This short axle drives one wheel of a sewer crawler. Distances run outward from the hull's middle.

- 25 to 31: ball bearing 12 x 24 x 6.
- 31 to 39.5: gear, bore 12.03, with a parallel key 4 x 4 x 8.
- 40.65 to 41.65: bronze thrust washer, 12.1 x 19.
- 41.65 to 51.65: needle bearing 12 x 16, running directly on the axle.
- 53.4: X-ring. 55 to 59: lip seal. Both are for a 12 mm shaft.
- From 59.5: the wheel's carrier, with a hexagon socket 10 mm across flats to 67 and a 10.1 mm bore to its seat at 68. An M6 bolt holds it.

The housing with needles and seals must slide off by hand without harming the lips. A jammed wheel gives 6 N m. The whole crawler may stand on one wheel: 110 N at 80 mm. Sewage reaches the outer end. 600 a year.

Needles and two seals run straight on this axle, so it needs a hard, fine surface that doesn't rust. I turn it from 420 stainless, then harden and grind the track to 11.99 mm.

The bearing is pressed on a 12.005 mm seat. A collar of 15 mm, 1 mm thick, keeps the gear against it and runs on the thrust washer with 0.15 mm of play.

Beyond the seals' lips the axle tapers to 11 mm and ends in a hexagon of 9.97 mm across flats. Its corners are cut to the same 11 mm, so the lips pass no edge. An M6 thread, 10 mm deep, takes the wheel bolt.

With 110 N at the tyre, bending at the needles is 110 × 33/170 = 21 MPa. The key is loaded harder: 1000 N on a flank of 4 x 1.5 mm, or 167 MPa, in a jam.

The model, in build123d:

```python
"""Wheel axle. Its z runs outward from the hull's middle. The track of needles and seals is hardened and ground; at 54 HRC the needles bear 3.7 kN, and carry 0.3 with the whole crawler on one wheel."""

from collections import namedtuple
from build123d import *

X, Y, Z = Vector(1, 0, 0), Vector(0, 1, 0), Vector(0, 0, 1)
LEAD = 0.3  # lead-in on seats and shaft ends
PLAY = 0.03  # off the shaft, for a slip fit
SNUG = 0.02  # off the hole of a bought pin or bush
JOURNAL_FIT = 0.005
SLIDE = 0.01
PITCH = {1.6: 0.35, 2: 0.4, 2.5: 0.45, 3: 0.5, 4: 0.7, 5: 0.8, 6: 1}
HULL_X = 31
GEAR_HUB_L = 8.5
BEARINGS = {"6901": (12, 24, 6), "719/8": (8, 19, 6), "6802": (15, 24, 5), "6800": (10, 19, 5), "6700": (10, 15, 4)}
AXLE_D, INNER_SEAT_D, INNER_SEAT_L = BEARINGS["6901"]
AXLE_X = HULL_X - INNER_SEAT_L
AXLE_SEAT_D = AXLE_D + JOURNAL_FIT
TRACK_D = AXLE_D - SLIDE
COLLAR_D, COLLAR_X = 15, (HULL_X + GEAR_HUB_L, HULL_X + GEAR_HUB_L + 1)
Key = namedtuple("Key", "shaft_d width seat hub_r length x")  # DIN 6885
GEAR_KEY = Key(AXLE_D, 4, 2.5, 7.8, 8, 35.2)
STUB_X, STUB_D, STUB_AF, STUB_TAPER_L, STUB_NOSE, AXLE_END_X, AXLE_THREAD_L = 59.4, 11, 10, 1.2, (9.8, 1.2), 68, 10
AXLE_STEPS = [(AXLE_SEAT_D, COLLAR_X[0]), (COLLAR_D, COLLAR_X[1]), (TRACK_D, STUB_X - STUB_TAPER_L), (STUB_D, AXLE_END_X - STUB_NOSE[1]), (STUB_NOSE[0], AXLE_END_X)]


def facing(point, way, x_dir=None):
    """A place with its z along way."""
    return Location(Plane(Vector(point), x_dir or (X if abs(way.X) < 0.5 else Y), way))


def stepped(start, *steps):
    """Half section of a stepped shaft or bore along Z; each step is (diameter, where it ends)."""
    ends = [start, *(z for _, z in steps)]
    corners = [(d / 2, z) for k, (d, _) in enumerate(steps) for z in ends[k:k + 2]]
    with BuildSketch(Plane.XZ) as section:
        Polygon((0, start), *corners, (0, ends[-1]), align=None)
    return section.sketch


def rims(builder, *rings):
    """The round edges about Z with these (diameter, height)."""
    circles = builder.edges().filter_by(GeomType.CIRCLE)
    return [e for e in circles for d, z in rings if abs(2 * e.radius - d) < 1e-4 and (e.arc_center - Z * z).length < 1e-4]


def tapped(points, way, size, depth, pitch=None):
    """Blind threads; the tap drill goes two pitches deeper."""
    pitch = pitch or PITCH[size]
    with Locations(*[facing(p, way) for p in points]):
        CounterBoreHole((size - pitch) / 2, size / 2, depth, depth + 2 * pitch)


def disc_outline(d):
    with BuildSketch() as outline:
        Circle(d / 2)
    return outline.sketch


def key_seat(key, under=SNUG):
    with BuildSketch(Plane((key.shaft_d / 2 - key.seat, 0, key.x), Z, X)) as seat:
        SlotOverall(key.length, key.width - under)
    return seat.sketch


def stub_outline(af):
    with BuildSketch() as outline:
        RegularPolygon(af / 2, 6, major_radius=False)
    return outline.sketch


def axle_end(builder):
    """The taper that leads the seals on, the gear's key seat, the hexagon and the wheel bolt's thread."""
    with Locations(Z * STUB_X):
        Cone(TRACK_D / 2, STUB_D / 2, STUB_TAPER_L, align=(Align.CENTER, Align.CENTER, Align.MAX))
    chamfer(rims(builder, (STUB_NOSE[0], AXLE_END_X), (STUB_D, AXLE_END_X - STUB_NOSE[1])), LEAD)
    extrude(key_seat(GEAR_KEY), GEAR_KEY.width, mode=Mode.SUBTRACT)
    extrude(Pos(Z=STUB_X) * disc_outline(COLLAR_D).cut(stub_outline(STUB_AF - PLAY)), AXLE_END_X - STUB_X, mode=Mode.SUBTRACT)
    tapped([Z * AXLE_END_X], Z, 6, AXLE_THREAD_L)


with BuildPart() as axle:
    revolve(stepped(AXLE_X, *AXLE_STEPS))
    chamfer(rims(axle, (AXLE_SEAT_D, AXLE_X)), 0.5)
    axle_end(axle)

result = axle.part
```
